A glove box stands on a frame 1100 mm wide and 800 mm deep, and this part forms the frame's front top edge and, in a second copy, its rear one; we need 24 a year. Measured from the floor, the box's flat underside lies at 1560 mm and the four steel corner posts, 50 mm square and flush with the frame's outer faces, end at 1510 mm; at each corner the part meets a side rail of 50 x 50 mm at right angles, joined along the 45 degree line between them. The box with its lift and antechambers is estimated to put 1250 N on it, taken at the middle of the 1000 mm between posts, and a furnace flange whose top is at 1500 mm must roll in beneath it.

Posts and box leave exactly 50 mm of height, so I use 50 x 50 mm square tube in S235, sawn to length, welded and painted. It stays 10 mm above the furnace flange.

A 1.5 mm wall is enough. At mid-span, with the vent hole taken off, the section modulus is about 4200 mm³, so the stress is 1250 x 1000 / 4 / 4200 = 74 MPa, a third of the steel's 235 MPa yield.

Both ends are mitred at 45 degrees, which makes the outer side 1100 mm long and the inner side 1000. The mitres leave no open tube end to cap. The part is symmetrical about its middle, so turned round it also serves at the rear.

The mitred rails form one closed ring. A 4 mm hole in the middle of the underside lets hot air out while the last seam is welded; in the top face, the box would cover it.

The part in OpenSCAD (millimetres):

```openscad
// Long top rail. Mitred at both ends; its long side faces -y.

$fn = 96;

STAND_W = 1100;
TUBE = 50;
TUBE_WALL = 1.5;
SIDES = [-1, 1];
eps = 0.1;

length = STAND_W;

module oblong(w, h, r) {
    offset(r) offset(delta = -r) square([w, h], center = true);
}

// A round-cornered length of tube along x, centred on the origin
module box_tube(w, h, wall, len) {
    rotate([90, 0, 90])
        difference() {
            linear_extrude(len, center = true)
                oblong(w, h, 2 * wall);
            linear_extrude(len + 2 * eps, center = true)
                oblong(w - 2 * wall, h - 2 * wall, wall);
        }
}

// The wedge that mitres the end on side s
module mitre(s) {
    linear_extrude(2 * TUBE, center = true)
        polygon([
            [s * (length / 2 + 1), -TUBE / 2 - 1],
            [s * (length / 2 + 1), TUBE / 2 + 1],
            [s * (length / 2 - TUBE - 1), TUBE / 2 + 1]
        ]);
}

difference() {
    // slightly overlong, so that the mitres trim both ends to length
    box_tube(TUBE, TUBE, TUBE_WALL, length + 2 * eps);
    for (s = SIDES)
        mitre(s);
    translate([0, 0, -TUBE]) cylinder(d = 4, h = TUBE);  // vent
}
```
